- Fixes a food drum along its spit, by hand and without tools; one per drum, 100,000 a year.
- Datum: the spit's axis and the outer face of the drum's end wall.
- Spit: 5 mm square bar, free to slide when the screw is backed off, held against 30 N when it is tight.
- End wall: flat 0.5 mm stainless sheet with a 5.2 mm square hole; air vents begin 16.7 mm from the axis.
- Thumbscrew: M4, 12 mm long, with a flat grip 12 mm wide that starts 11 mm from the tip. Turned tight by hand, with about 0.2 N·m, it presses on one flat of the spit with some 250 N.
- Everything, the turning grip included, stays within 18 mm of the end wall.
- 250 °C, greasy hands, dishwasher.

A U of 1.5 mm stainless 304 strip, 14 mm wide, comes complete from a progressive die. Its foot lies on the end wall round the spit, and its top runs back over the spit; each has its own 5.2 mm square hole, the two in line. The screw pushes the bar against the far sides of both holes, so 1.5 mm of metal takes the push at each and not just the thin wall. The top covers the foot, so the foot is spot welded from the inside of the end wall, against a copper bar slipped into the U, before the drum is closed.

The top face is 17.5 mm up, and the leg's outer face 8.5 mm from the axis. With the tip on the bar, the grip is still 5 mm away from it. The screw sits 10.5 mm up, so the 12 mm grip turns 4.5 mm clear of the end wall.

Plain strip would give the M4 thread only two turns. The hole is extruded toward the spit to 3 mm, which gives four. The upper bend starts only 1.25 mm from this collar, so the thread is tapped after folding.

A plain L, held only at its foot, would be too weak. At 250 N the leg's root would see 250 × 9.75 / 5.25 = 464 MPa, and annealed 304 yields at about 210 MPa. Beside its hole the foot is narrower and would rely on its welds. Tightening lightly would not help: at a friction of 0.15 a greasy spit needs 30 / (2 × 0.15) = 100 N to hold, and without the welds' help the foot would then see 100 × 9.75 / 3.3 = 295 MPa.

That is why the strip is folded a second time. The bar bears on both holes and the leg is held at both ends: 250 × 9.75 × 6.25 / 16 / 5.25 = 181 MPa, with the thread's collar making up for the screw's hole. Beside their holes the foot and the top are mainly pulled, with at most 250 × 9.75 / 16 / 13.2 = 12 MPa. The leg's 181 MPa is below the yield when cold, but at 250 °C annealed 304 yields at only about 120 MPa. A leg tightened hard may therefore settle slightly in the oven, until the push is down to 250 × 120 / 181 = 166 N, which is still more than the 100 N that a greasy spit needs.

The part in CadQuery (millimetres):

```python
"""Bracket. Its foot lies on z = 0 round the spit; the leg stands at +x, and the top runs back over the spit."""

import cadquery as cq

SPIT = 5
SPIT_CORNER = 0.5
SQUARE_HOLE = SPIT + 0.2
BRACKET_T, BRACKET_W, BRACKET_H, BRACKET_CORNER = 1.5, 14, 17.5, 2
FOOT_L, LEG_OFF = 8, 8.5  # from the spit's axis to the ends of foot and top, and to the leg's outer face
SCREW_D = 4
SCREW_AT = 10.5
THREAD_L = 3  # the M4 hole is extruded toward the spit and tapped
PIP_D, PIP_H, PIP_AT, PIP_PITCH = 1.8, 0.4, 5.5, 9  # two pips in the leg, clear of the bend

bend_in, bend_out = BRACKET_T, 2 * BRACKET_T
bracket = (
    cq.Workplane("XZ")
    .moveTo(-FOOT_L, 0)
    .lineTo(LEG_OFF - bend_out, 0)
    .tangentArcPoint((bend_out, bend_out))
    .lineTo(LEG_OFF, BRACKET_H - bend_out)
    .tangentArcPoint((-bend_out, bend_out))
    .lineTo(-FOOT_L, BRACKET_H)
    .lineTo(-FOOT_L, BRACKET_H - BRACKET_T)
    .lineTo(LEG_OFF - bend_out, BRACKET_H - BRACKET_T)
    .tangentArcPoint((bend_in, -bend_in))
    .lineTo(LEG_OFF - BRACKET_T, bend_out)
    .tangentArcPoint((-bend_in, -bend_in))
    .lineTo(-FOOT_L, BRACKET_T)
    .close()
    .extrude(BRACKET_W / 2, both=True)
    .edges("|Z and <X")
    .fillet(BRACKET_CORNER)
)

square_hole = (
    cq.Workplane("XY")
    .rect(SQUARE_HOLE, SQUARE_HOLE)
    .extrude(BRACKET_H)  # through the foot and the top: the bar bears on both
    .edges("|Z")
    .fillet(SPIT_CORNER)
)
bracket = bracket.cut(square_hole)

screw = cq.Workplane("YZ", origin=(LEG_OFF, 0, SCREW_AT))
bracket = bracket.union(screw.circle((SCREW_D + BRACKET_T) / 2).extrude(-THREAD_L))
bracket = bracket.cut(screw.circle(SCREW_D / 2).extrude(-THREAD_L))

pips = cq.Workplane("YZ", origin=(LEG_OFF, 0, PIP_AT)).pushPoints([(-PIP_PITCH / 2, 0), (PIP_PITCH / 2, 0)])
bracket = bracket.union(pips.circle(PIP_D / 2).extrude(-(BRACKET_T + PIP_H)))
bracket = bracket.cut(pips.circle(PIP_D / 2).extrude(-PIP_H))

result = bracket
```
